60,000 a year of a flat connector pin are needed, three to a unit, for a plug to EN 175301-803 form A.

Datum is the face of the nylon body that is moulded round the pin. In front of it the standard asks for a flat 4.8 mm wide, 0.8 mm thick and 11 mm long, which enters a slot 5.3 × 1.2 mm and then pushes a spring aside that presses with about 3 N. The nylon is 8 mm deep. Behind it there is room for another 6 mm, where a thin stranded wire (AWG28) is soldered on after moulding.

The pin must not move in the nylon when the plug is pushed on or pulled off, year after year. It carries up to 20 mA and has to stay solderable and free of tarnish in damp air.

At this number, and with a flat shape of one thickness, the pin is pierced and blanked from 0.8 mm brass strip. The strip's own thickness is the standard's, so nothing is machined. Tin on all sides, plated after blanking over 2 to 3 µm of nickel, keeps it bright and solderable; straight on brass, zinc would creep through the tin and spoil the soldering.

The 4.8 mm width continues 2 mm into the nylon and then steps down to a 3.4 mm tail. The two shoulders, 0.7 mm each, stand against nylon when the plug is pushed on. Against pulling, a 1.5 mm hole 4 mm behind the face fills with nylon and keys the pin.

The tail ends 13 mm behind the face, 5 mm clear of the body. A second 1.5 mm hole there takes the wire; its centre is 3.2 mm from the nylon. That alone does not keep the soldering heat off, as brass carries it so far in about 0.3 s and nylon 6 melts at 220 °C. So flat tweezers with jaws 2 mm wide grip the tail in the 2.45 mm between hole and nylon while the wire is soldered. Beside both holes 0.95 mm of metal remains, more than the strip's thickness. The front corners are cut by 1 mm to find the slot.

The part in CadQuery (millimetres):

```python
"""Blade."""

import cadquery as cq

COLLAR_LIP = 2
BASE_L = COLLAR_LIP  # how far the full width goes into the nylon
BLADE_T = 0.8
BLADE_W = 4.8
BLADE_L = 11
TAIL_W, TAIL_L, TAIL_HOLE = 3.4, 13, 1.5
TAIL_HOLES = [(0, -4), (0, 1.8 - TAIL_L)]  # one keys the blade in the nylon, one takes the wire

tail = cq.Workplane("XY", origin=(0, -TAIL_L, 0)).box(
    TAIL_W, TAIL_L, BLADE_T, centered=(True, False, False)
)

blade = (
    cq.Workplane("XY", origin=(0, -BASE_L, 0))
    .box(BLADE_W, BLADE_L + BASE_L, BLADE_T, centered=(True, False, False))
    .edges("|Z and >Y")
    .chamfer(1)
    .union(tail)
    .faces(">Z")
    .workplane(origin=(0, 0, 0))
    .pushPoints(TAIL_HOLES)
    .hole(TAIL_HOLE)
)

result = blade
```
